Roof of a rainproof outdoor meter box, 4,000 a year.
- Datum: depths run back from the covers' front face, heights up from the box's lower end, x from the centre.
- It closes the box's body, which is 305 wide outside, has its back face 108 deep and ends at height 505.
- The upper cover's top edge, 303 wide, stands at height 502 with its front face at depth 0. Rain must not blow over it. To come off, this cover swings out at the bottom and can drop only 4.4 mm before it meets the meter.
- Behind that edge hangs a rain baffle, a separate sheet angle welded under the roof. It reaches down to height 486.5 and laps the cover by 15.5 mm.
- A conduit hub or a closing plate mounts on top, centred 62 deep: four rivet nuts with 7 mm bodies on a 66 mm square, set after coating, and a 44 mm conduit opening. A foam ring of 57 mm bore seals round the opening.
- Water may stand on the roof.

Rain decides the shape: a shallow lid with flanges all round, turret punched from 1.5 mm galvanised steel, bent on a brake and powder coated.

The front lip hangs to height 498, 0.8 mm in front of the upper cover. It laps the cover's edge by 4 mm. A lap over 4.4 mm would trap the cover, because that is all it can drop. Rain that blows past so short a lip meets the baffle behind the edge.

The side flanges are 13 mm high and fit the 305 mm body; the rear one is 16 mm. Front and rear flanges run the full 308 mm width, so they cover the ends of the side flanges.

Round the 44 mm hub opening the sheet is pressed up into a rim 2 mm high, which keeps standing water out of the hole. At its foot the rim measures 56 mm, so the foam ring's 57 mm bore drops over it. The four holes are 7.2 mm, which leaves the rivet nuts room after coating.

The part in OpenSCAD (millimetres):

```openscad
// Cap, drawn upside down: z = 0 is the roof's top face, at height 508, and z runs down. y is the depth.

$fn = 96;

WIDTH = 305;
BACK = 108;
T = 1.5;  // 16 gauge sheet
R = 1.5;  // inner bend radius
FLANGE = 16;
CAP_FRONT = -2.3;
CAP_LIP = 10;
CAP_SIDE = 13;
HUB_Y = 62;
HUB_SCREWS = 66;
HUB_HOLE = 44;
HUB_RIM = 52;
HUB_H = 2;
RIVET_NUT_D = 7;
COAT_ROOM = 0.2;  // in holes that are riveted after coating

half = WIDTH / 2 + T;
rear = BACK + T;
bend = R + T;
middle = (CAP_FRONT + rear) / 2;
long = 2 * (half - bend);
deep = rear - CAP_FRONT - 2 * bend;
eps = 0.01;

function corners(w, h) = [for (i = [-1, 1], j = [-1, 1]) [i * w / 2, j * h / 2]];

HUB_HOLES = [for (p = corners(HUB_SCREWS, HUB_SCREWS)) [p.x, p.y + HUB_Y]];

// Quarter bend around [-bend, bend], from the plate up to the flange.
function bend_arc(r) =
    [for (i = [0:24]) let (a = 270 + i * 90 / 24) [-bend + r * cos(a), bend + r * sin(a)]];

// An edge folded up from a plate on z = 0; `at` lies under its outer face.
module flange(at, facing, length, height = FLANGE) {
    inner = bend_arc(R);
    translate(at)
        rotate([0, 0, facing])
            rotate([90, 0, 0])
                linear_extrude(height = length, center = true)
                    polygon(concat(
                        [[-bend - 0.5, 0]],
                        bend_arc(bend),
                        [[0, height], [-T, height]],
                        [for (i = [24:-1:0]) inner[i]],
                        [[-bend - 0.5, T]]
                    ));
}

module pin(places, d, low, high) {
    for (p = places)
        translate([p.x, p.y, low - eps])
            cylinder(d = d, h = high - low + 2 * eps);
}

// 45 degree cone that reaches down by h from z = 0.
module boss(d, h) {
    translate([0, 0, -h])
        cylinder(r1 = d / 2, r2 = d / 2 + h + eps, h = h + eps);
}

// Bosses pressed down out of a plate on z = 0.
module emboss(places, d, h) {
    difference() {
        union() {
            children();
            for (p = places)
                translate([p.x, p.y, 0]) boss(d, h);
        }
        for (p = places)
            translate([p.x, p.y, T]) boss(d, h);
    }
}

module cap() {
    difference() {
        emboss([[0, HUB_Y]], HUB_RIM, HUB_H) {
            translate([0, middle, T / 2])
                cube([long, deep, T], center = true);

            flange([half, middle, 0], 0, deep, CAP_SIDE);
            flange([-half, middle, 0], 180, deep, CAP_SIDE);
            flange([0, rear, 0], 90, long);
            flange([0, CAP_FRONT, 0], -90, long, CAP_LIP);

            // ears overlap the corners
            for (ear = [[CAP_FRONT, CAP_LIP], [rear - T, FLANGE]])
                translate([-half, ear[0], bend])
                    cube([2 * half, T, ear[1] - bend]);
        }
        pin([[0, HUB_Y]], HUB_HOLE, -HUB_H, T);
        pin(HUB_HOLES, RIVET_NUT_D + COAT_ROOM, 0, T);
    }
}

cap();
```
